Last gear of a right-angle conveyor drive: 49 Nm at most, about 24 rpm, either direction, in oil. 20,000 a year. We can hob and mill, but have no bevel-gear machine.

Datum: the output shaft's 37 mm shoulder, with the pinion in front of it.

- Shaft: 30.01 mm; key 8 x 7 x 20, centred 11 mm behind the shoulder and standing 3 mm proud. A 38 mm spacer bears 22 mm behind the shoulder.
- Pinion: cylindrical, 6 teeth, normal module 1.5, 45° left-hand, 25° pressure angle, profile shift +0.4, 16.9 mm over the tips. Its axis is 11.9 mm in front; seen from there, it comes in from the left, 10.5 mm above the output axis and square to it. Its teeth run from 38 to 25 mm short of that axis.
- Ratio 41:6; tooth load 1.7 kN.
- The gear must enter through a 79 mm opening.

With no bevel-gear machine, the 41 tooth gaps are shaped to the path that the pinion's teeth sweep, and are ball milled. The flanks are eased by 0.01 mm at both ends, to keep contact off the edges. The full round root clears the pinion's tips by about 0.4 mm.

The offset pinion slides along the teeth under 1.7 kN, so the gear is case-hardened 16MnCr5, with its flanks smoothed in a vibrator. A forged blank saves cutting a 78 mm rim and a 44 mm hub from one bar.

The rim passes the opening with 0.5 mm all round. Its teeth lie between radii of 29.5 and 39 mm, with 9.5 mm of steel behind the roots. Inside them the face drops 3 mm below the roots, because the pinion runs on past the teeth there.

The 22 mm hub covers the whole key. 49 Nm / 15 mm is 3.3 kN, or about 90 MPa on the key's 12 x 3 mm straight flank. The bore is ground 0.02 mm tight.

The model, in build123d:

```python
"""Ring gear, about the output axis. The shaft's shoulder is at z = 1.5, and the pinion lies toward +z.

It comes in from +x at y = -10.5, half a turn round from the view described above.
"""

from math import acos, atan, atan2, cos, degrees, hypot, pi, radians, sin, sqrt, tan
from build123d import *

K6 = 0.01
PINION, WHEEL, BEVEL = (0.6, 9, 35, 0.4, 20), (0.6, 77, -35, -0.4, 20), (1.5, 6, -45, 0.4, 25)
RING_TEETH, RING_IN, RING_OUT, HYPOID_OFFSET = 41, 29.5, 39, 10.5
RING_TIP, ROOT_CENTRE, ROOT_R = 5.6, 8.1, 0.8  # from the bevel pinion's axis
BACKLASH, RING_BACKLASH, CROWN = 0.04, 0.08, 0.01  # off each gear, and off both ends of the ring gear's flanks
BEVEL_X = 72
CENTRES = PINION[0] * (PINION[1] + WHEEL[1]) / 2 / cos(radians(PINION[2]))
OUT_X, OUT_Z = 110, 18  # output axis
MID_Z = OUT_Z + HYPOID_OFFSET  # bevel pinion's axis
MID_Y = -sqrt(CENTRES**2 - MID_Z**2)


def polar(radius, angle):
    return radius * cos(radians(angle)), radius * sin(radians(angle))


def turned(points):
    """A section of (radius, z) points, revolved about z."""
    with BuildPart() as body:
        with BuildSketch(Plane.XZ):
            Polygon(*points, align=None)
        revolve(axis=Axis.Z)
    return body.part


def radii(gear):
    """Root, pitch and tip radius."""
    module, teeth, helix, shift, _ = gear
    pitch = module * teeth / 2 / cos(radians(helix))
    return pitch + module * (shift - 1.25), pitch, pitch + module * (shift + 1)


def half_tooth(gear, radius):
    """Half the angle that an involute tooth spans at a radius."""
    module, teeth, helix, shift, pressure = gear
    pitch, angle = radii(gear)[1], atan(tan(radians(pressure)) / cos(radians(helix)))
    here = acos(min(1, pitch * cos(angle) / radius))
    return degrees((pi / 2 + 2 * shift * tan(radians(pressure))) / teeth - BACKLASH / 2 / pitch + tan(angle) - angle - tan(here) + here)


def twist(gear):
    """Degrees that the teeth turn in a millimetre."""
    return degrees(tan(radians(gear[2])) / radii(gear)[1])


def gap_edge(radius, depth, side):
    """Angle of a ring gear's flank: the furthest that a pinion tooth sweeps at this radius and depth as the two roll together."""
    reach = sqrt(max(radii(BEVEL)[2] ** 2 - depth**2, 0))
    ease, angles = RING_BACKLASH / 2 + CROWN * ((2 * radius - RING_IN - RING_OUT) / (RING_OUT - RING_IN)) ** 2, []
    for across in (reach * k / 40 for k in range(-40, 41)):
        x = sqrt(radius**2 - (HYPOID_OFFSET + across) ** 2)
        roll = degrees(atan2(across, depth)) - twist(BEVEL) * (OUT_X - x - BEVEL_X) + side * half_tooth(BEVEL, hypot(across, depth))
        angles.append(degrees(side * ease / radius - atan2(HYPOID_OFFSET + across, x)) + roll * BEVEL[1] / RING_TEETH)
    return max(angles) if side > 0 else min(angles)


def gap_point(radius, depth, side):
    """A point of a tooth gap's wall: the flank, then the full round root."""
    middle = (gap_edge(radius, ROOT_CENTRE, 1) + gap_edge(radius, ROOT_CENTRE, -1)) / 2
    root = degrees(sqrt(max(ROOT_R**2 - (depth - ROOT_CENTRE) ** 2, 0)) / radius / cos(radians(19.5 + 1.5 * (radius - RING_IN))))
    flank = side * (gap_edge(radius, depth, side) - middle) if depth < radii(BEVEL)[2] else 0
    return Vector(*polar(radius, middle + side * max(root, flank)), -MID_Y - depth)


def gap_section(depth):
    a, b = ([gap_point(RING_IN - 0.5 + (RING_OUT - RING_IN + 1) * k / 10, depth, side) for k in range(11)] for side in (-1, 1))
    return Wire([Edge.make_spline(a), Edge.make_line(a[-1], b[-1]), Edge.make_spline(b[::-1]), Edge.make_line(b[0], a[0])])


def ring_gap():
    flanks = [gap_section(RING_TIP + share * (ROOT_CENTRE - RING_TIP)) for share in (-0.02, 0.2, 0.45, 0.65)]
    root = [gap_section(ROOT_CENTRE + ROOT_R * sin(radians(angle))) for angle in range(-20, 80, 18)]
    return Solid.make_loft([*flanks, root[0]]) + Solid.make_loft(root)


RING_FACE = round(-MID_Y - RING_TIP, 2)
RING_HUB, RING_BORE = (-20.5, 1.5), 30 - K6
RING_BACK = [(21, RING_HUB[0]), (22, RING_HUB[0] + 1), (22, -7), (24, -5), (RING_OUT - 0.5, -5), (RING_OUT, -4.5)]
RING_SLOT = (18.3, 8)

(back, front), bore = RING_HUB, RING_BORE / 2
with BuildPart() as gear:
    add(turned([(bore, back + 0.8), (bore + 0.8, back), *RING_BACK, (RING_OUT, RING_FACE), (RING_IN, RING_FACE), (RING_IN, front),
                (bore + 0.8, front), (bore, front - 0.8)]))
    gap = ring_gap()
    with PolarLocations(0, RING_TEETH):
        add(gap, mode=Mode.SUBTRACT)
    Box(*RING_SLOT, 50, align=(Align.MIN, Align.CENTER, Align.CENTER), mode=Mode.SUBTRACT)

result = gear.part
```
